A drone's 1.6 kg battery hangs between two side frames on 10 mm rails. Design one that serves both sides. Datum: the rail's axis at the cage's middle; y rearward, depths downward, "in" toward the battery.

- Rail free for you from y = -51 to 48.
- Battery flank 1.6 mm in, top 12 mm down; it slides in from the rear.
- Foam strips, 70 x 5 x 2 mm, press it from the side and above, each squeezed to 1.4 mm.
- Tray below: its edge is 1 mm in, 88 to 96 mm down, with M3 threads at y = ±44, 92 mm down.
- A swaying camera mount has its rear face at y = -50.6, from 13 to 80 mm down. Leave it 5 mm.
- Another frame passes 15.5 mm in from the rail.

In a 4 g landing each side carries about 31 N. The cage must not slide on its rail. 120 a year.

The load is a straight pull from tray to rail, so a thin plate does, with nearly half of it cut away. It is 96 mm long and 3 mm thick, with four windows that leave a crossed brace. Sintered PA12 lets eyes, ledge and plate be one piece.

Four eyes sit on the rail. The inner two are plain, with a 10.4 mm bore. The outer two, at y = ±44, are slit and pinched by an M3 screw, so the grip is at the ends. Their lugs reach 14.5 mm in, 1 mm short of the passing frame.

A ledge 7 mm wide holds the battery down through its foam, with sloped ends as a lead-in. The side foam needs 1.4 mm but the battery leaves only 0.6 mm to the plate, so its seat is sunk 0.8 mm.

Both end edges are set back 3 mm beside the camera mount, which leaves it 5.6 mm. The plate is the same front to rear, so turning it round makes the other side.

The part in CadQuery (millimetres):

```python
"""Cage side. Its outer face is x = 0; its end eyes are clamped on the rail.
The rail's axis runs along y at x = -2, z = 217.5; z is up, and the battery lies toward -x."""

import math

import cadquery as cq

RAIL_D = 10
PLAY = 0.2  # round printed pieces
LEAD_IN = 0.5
M3_HOLE = 3.4
M3_INSERT = 4
INSERT_L = 4
RAIL_X = 61
RAIL_Z = 217.5
SADDLE_SLIT = 0.8
RAIL_EYE_R, RAIL_EYE_W = 9, 8  # an eye's outer radius, and its width along the rail
PINCH_IN, PINCH_UP, PINCH_LUG = 10.5, 4, 4  # a pinch eye's screw from the rail, its head above the rail, and the lug round it
CAGE_L = 96
CAGE_HALF = 63
CAGE_T = 3
CAGE_Z = 121.5
CAGE_TOP = 210
CAGE_RELIEF, CAGE_RELIEF_Z = 3, (130, 208)  # the sides' ends are set back, so that the camera mount has 5.6 to swing in
CAGE_EYES = (20, 44)  # plain ones, and those that pinch the rail
LEDGE_W, FOAM, FOAM_FITTED = 7, (5, 70, 2), 1.4  # foam strips press the battery from above and from both sides
TRAY_T = 8
CAGE_SCREW_Y = 44
CELL_L = 65
SERIES = 6
CELL_BORE = 18.7
GROUP_WALL = 0.8
GROUP_STEP = CELL_BORE + GROUP_WALL
CASE_WALL = 1.2
HOLDER_RIM = 1.3
HEADROOM = 8
STRIP_T = 0.3
CASE_W = (SERIES - 1) * GROUP_STEP + CELL_BORE + 2 * HOLDER_RIM
CASE_H = CASE_WALL + 2 * STRIP_T + CELL_L + HEADROOM
PACK_Z = CAGE_Z + TRAY_T
PACK_TOP = PACK_Z + CASE_H + CASE_WALL

HANGER_SEAT = INSERT_L + 1  # depth of the seat of a pinch screw's insert
PINCH_SCREW, PINCH_INSERT = (-PINCH_IN, 0, PINCH_UP), (-PINCH_IN, 0, HANGER_SEAT - RAIL_EYE_R)  # from the rail's axis


def rail_eye(width):
    """A plain eye round a rail that runs along y."""
    return (
        cq.Workplane("XZ", origin=(0, width / 2, 0))
        .circle(RAIL_EYE_R)
        .circle(RAIL_D / 2 + PLAY)
        .extrude(width)
        .edges("%CIRCLE")
        .edges(cq.selectors.RadiusNthSelector(0))
        .chamfer(LEAD_IN)
    )


def pinch_eye():
    """An eye as its screw has drawn it onto the rail; the slit lug looks toward -x"""
    eye = (
        cq.Workplane("XZ", origin=(0, RAIL_EYE_W / 2, 0))
        .moveTo(0, -RAIL_EYE_R)
        .lineTo(-PINCH_IN - PINCH_LUG, -RAIL_EYE_R)
        .lineTo(-PINCH_IN - PINCH_LUG, PINCH_UP)
        .lineTo(-math.sqrt(RAIL_EYE_R**2 - PINCH_UP**2), PINCH_UP)
        .threePointArc((RAIL_EYE_R, 0), (0, -RAIL_EYE_R))
        .close()
        .moveTo(0, 0)
        .circle(RAIL_D / 2)
        .extrude(RAIL_EYE_W)
        .edges("%CIRCLE")
        .edges(cq.selectors.RadiusNthSelector(0))
        .chamfer(LEAD_IN)
    )
    slit = (
        cq.Workplane("XY")
        .box(2 * PINCH_IN, RAIL_EYE_W, SADDLE_SLIT, centered=(False, True, False))
        .translate((-2 * PINCH_IN, 0, 0))
    )
    head = cq.Workplane("XY", origin=PINCH_SCREW).circle(3).extrude(RAIL_EYE_R)
    shank = cq.Workplane("XY", origin=PINCH_SCREW).circle(M3_HOLE / 2).extrude(-PINCH_UP - RAIL_EYE_R)
    pocket = cq.Workplane("XY", origin=PINCH_INSERT).circle(M3_INSERT / 2).extrude(-HANGER_SEAT)
    return eye.cut(slit).cut(head).cut(shank).cut(pocket)


CAGE_SCREW_Z, LEDGE_Z = CAGE_Z + TRAY_T / 2, PACK_TOP + FOAM_FITTED
CAGE_PINCHES = [(RAIL_X - CAGE_HALF, way * CAGE_EYES[1], RAIL_Z) for way in (-1, 1)]
FOAM_SEAT = CASE_W / 2 + FOAM_FITTED - CAGE_HALF

middle, wide, high, (low, top) = (CAGE_Z + CAGE_TOP) / 2, CAGE_L / 2 - 14, (CAGE_TOP - CAGE_Z) / 2 - 10, CAGE_RELIEF_Z
edge = [(CAGE_L / 2, CAGE_Z), (CAGE_L / 2, low), (CAGE_L / 2 - CAGE_RELIEF, low + CAGE_RELIEF), (CAGE_L / 2 - CAGE_RELIEF, top - CAGE_RELIEF), (CAGE_L / 2, top), (CAGE_L / 2, CAGE_TOP)]
side = (
    cq.Workplane("YZ")
    .polyline(edge + [(-y, z) for y, z in reversed(edge)])
    .close()
    .extrude(-CAGE_T)
    .edges("|X")
    .edges("<Z")
    .fillet(3)
)

windows = cq.Workplane("YZ")
for way in (-1, 1):
    windows = (
        windows
        .polyline([(0, middle + 4 * way), (-wide, middle + (high - 6) * way), (-wide, middle + high * way), (wide, middle + high * way), (wide, middle + (high - 6) * way)])
        .close()
        .polyline([(9 * way, middle), ((wide + 5) * way, middle - high + 11), ((wide + 5) * way, middle + high - 11)])
        .close()
    )
side = side.cut(windows.extrude(-CAGE_T).edges("|X").fillet(2))

screws = (
    cq.Workplane("YZ")
    .pushPoints([(-CAGE_SCREW_Y, CAGE_SCREW_Z), (CAGE_SCREW_Y, CAGE_SCREW_Z)])
    .circle(M3_HOLE / 2)
    .extrude(-CAGE_T)
)
side = side.cut(screws)

# seat of a foam strip
seat = (
    cq.Workplane("XY")
    .box(CAGE_T, FOAM[1] + 2 * PLAY, 2 * FOAM[0])
    .translate((FOAM_SEAT - CAGE_T / 2, 0, LEDGE_Z - FOAM[0]))
)
side = side.cut(seat)

# ledge that keeps the battery down, with a lead-in at each end
ledge_top = (CAGE_L - 6) / 2
ledge_bottom = ledge_top - (CAGE_TOP - LEDGE_Z) / math.tan(math.radians(30))
ledge = (
    cq.Workplane("YZ", origin=(-CAGE_T, 0, 0))
    .polyline([(-ledge_top, CAGE_TOP), (-ledge_bottom, LEDGE_Z), (ledge_bottom, LEDGE_Z), (ledge_top, CAGE_TOP)])
    .close()
    .extrude(-LEDGE_W)
)
side = side.union(ledge)

for way in (-1, 1):
    side = side.union(rail_eye(RAIL_EYE_W).translate((RAIL_X - CAGE_HALF, way * CAGE_EYES[0], RAIL_Z)))
for place in CAGE_PINCHES:
    side = side.union(pinch_eye().translate(place))

result = side
```
